Our grinder's three-jaw chuck can't hold the smallest turret die properly, so the die needs an adapter that the jaws close on it. The die is 25.4 mm across and 30 mm high when new, and is ground down to 25 mm. A key on its side needs a gap 6 mm wide.

Heights are from the chuck's face:
- The adapter sits on the jaws' first step, at 12 mm. There the jaws grip diameters from 60 to 122 mm, over a height of 12 mm.
- The die's underside must lie at 24 mm, the same as for larger dies that sit on the jaws directly.
- The grinding wheel can come down to 40 mm.

The wheel presses on the die with up to 300 N and drags sideways with up to 105 N, under running coolant. The operator swaps the adapter by hand. 180 a year.

The adapter is a slit ring. The jaws squeeze it, the slit closes, and the ring grips the die.

It is 70 mm across, 10 mm above the smallest size that the jaws' first step can grip. The pocket is 25.46 mm, so the die drops in with 0.06 mm of play. Its floor is 12 mm up, which puts the die at 12 + 12 = 24 mm. The ring is 24 mm high and ends 4 mm below the wheel's lowest position.

An 18 mm bore lets coolant through and leaves a seat 3.7 mm wide. Less the slit, that is about 208 mm², so 300 N presses with 1.4 MPa.

The 6 mm slit also takes the die's key. It runs right across and stops 6 mm before the far rim; that strip is the hinge.

C45 is turned on both sides, so that pocket and seat run true, then slit on the mill and nickel-plated against coolant.

The part in build123d (millimetres):

```python
"""Die holder A."""

from build123d import *

JAW_RISE = 12
DIE_HOLDERS = {"Die holder A": (25.4, 70, 18), "Die holder B": (47.6, 80, 40), "Die holder C": (88.9, 115, 80)}  # die, outside, bore
HOLDER_H, HOLDER_PLAY, HOLDER_SLIT, HOLDER_HINGE = 2 * JAW_RISE, 0.06, 6, 6
CUT = Mode.SUBTRACT
WAY = {"X": Vector(1, 0, 0), "Y": Vector(0, 1, 0), "Z": Vector(0, 0, 1)}
ORIGIN = [(0, 0)]


def across(axis, level):
    """The sketch plane across an axis."""
    return {"X": Plane.YZ.offset(level), "Y": Plane.XZ.offset(-level), "Z": Plane.XY.offset(level)}[axis]


def prism(sketch, axis, span, mode=Mode.ADD):
    """Extrudes a sketch between two levels of an axis."""
    extrude(across(axis, min(span)) * sketch, amount=max(span) - min(span), dir=WAY[axis], mode=mode)


def outline(corners, radius=0):
    with BuildSketch(mode=Mode.PRIVATE) as sketch:
        with BuildLine():
            Polyline(*corners, close=True)
        make_face()
        if radius:
            fillet(sketch.vertices(), radius)
    return sketch.sketch


def slots(length, width, places=ORIGIN, turn=0):
    with BuildSketch(mode=Mode.PRIVATE) as sketch:
        with Locations(*places):
            SlotOverall(length, width, rotation=turn)
    return sketch.sketch


def turned(profile, mode=Mode.ADD):
    """Revolves corners (diameter, z) about Z; a third number is the corner's chamfer."""
    with BuildSketch(mode=Mode.PRIVATE) as section:
        add(outline([(d / 2, z) for d, z, *_ in profile]))
        for d, z, size in (corner for corner in profile if len(corner) == 3):
            chamfer(section.vertices().sort_by_distance((d / 2, z))[0], size)
    revolve(Plane.XZ * section.sketch, Axis.Z, mode=mode)


def die_holder(die, outside, bore):
    """A slit ring that sits on the jaws' first step; they close it on the die. The die's key goes into the slit. z = 0 is the ring's underside, 12 mm above the chuck's face."""
    pocket = die + HOLDER_PLAY
    with BuildPart() as holder:
        turned([(bore, 0), (outside, 0, 1), (outside, HOLDER_H, 1), (pocket, HOLDER_H, 1), (pocket, JAW_RISE), (bore, JAW_RISE)])
        prism(slots(outside, HOLDER_SLIT, [(HOLDER_HINGE, 0)]), "Z", (0, HOLDER_H), CUT)
    return holder.part


result = die_holder(*DIE_HOLDERS['Die holder A'])
```
